Each leg of a robot's steel stand needs bracing where it meets its floor plate. Heights count from the top of the floor plate, distances from the leg's outer face.

- The leg is a 70 mm square tube. The brace stands upright on the centre line of its outer face and is welded to leg and floor plate.
- The floor plate reaches 110 mm out from the leg.
- On half of the braces a support bar, 30 wide and 60 high, is welded flat against one side. It lies 36 to 96 mm up, starts 10 mm out, and needs at least 80 mm of overlap.
- That bar brings an upward force of 3.5 kN, 455 mm out.
- Keep within 110 mm out and 600 mm up.
- People handle the stand, so exposed edges must not cut.
- Indoor use; 2,400 a year.

The bar's force makes a moment of 3.5 kN × 455 mm = 1,590 N m at the leg, in the plane of the brace. A flat plate on edge takes that easily, and it can be laser-cut from S235, which welds to the rest of the stand.

I make it 100 mm wide, inside the floor plate's 110, and 400 mm high against the leg. The outer edge stays vertical up to 110 mm, so the bar has its full 90 mm of overlap over its whole height. Above that the plate tapers to 20 mm, since the moment has gone into the leg by then.

With 10 mm of thickness, and the 390 mm of height that the cut inner corner leaves against the leg, the stress there is 1.59 × 10⁶ / (10 × 390² / 6) = 6 MPa. The thickness also helps against the twist from the bar, which lies 20 mm off the plate's middle. Two 14 mm holes sit 50 mm out from the leg. The three free edges are broken 0.5 mm on both sides; the two welded ones stay square.

The rims of both holes are broken 0.5 mm on both sides too, before the plate is welded in: a fingertip fits in, and a rim straight from the laser is sharp. And 10 mm is cut off the inner corner at 45°, since the fillet weld at the leg's foot runs there: a square corner would stand on that weld, and the plate would not seat on both leg and floor plate. The edges of this cut stay square, as the gap behind it is too small for a fingertip.

The model, in CadQuery:

```python
"""Gusset, drawn lying down: x runs out from the leg's face, y up from the top of the floor plate, z through the thickness."""

import cadquery as cq

EDGE = 0.5  # break on a cut edge that a hand meets

GUSSET_W, GUSSET_H, GUSSET_T, GUSSET_KNEE, GUSSET_TIP = 100, 400, 10, 110, 20
GUSSET_HOLE, GUSSET_HOLE_Z = 14, (55, 165)
GUSSET_CUT = 10  # off the inner corner, to clear the weld at the leg's foot

GUSSET_CORNERS = [(0, GUSSET_CUT), (GUSSET_CUT, 0), (GUSSET_W, 0), (GUSSET_W, GUSSET_KNEE), (GUSSET_TIP, GUSSET_H), (0, GUSSET_H)]

gusset = (
    cq.Workplane("XY")
    .polyline(GUSSET_CORNERS)
    .close()
    .pushPoints([(GUSSET_W / 2, z) for z in GUSSET_HOLE_Z])
    .circle(GUSSET_HOLE / 2)
    .extrude(GUSSET_T)
)

# the other two sides are welded, and the cut corner lies between them
gusset = (
    gusset.faces("|Z")
    .edges(cq.selectors.BoxSelector((1, GUSSET_CUT, -1), (GUSSET_W + 1, GUSSET_H + 1, GUSSET_T + 1)))
    .chamfer(EDGE)
)

result = gusset
```
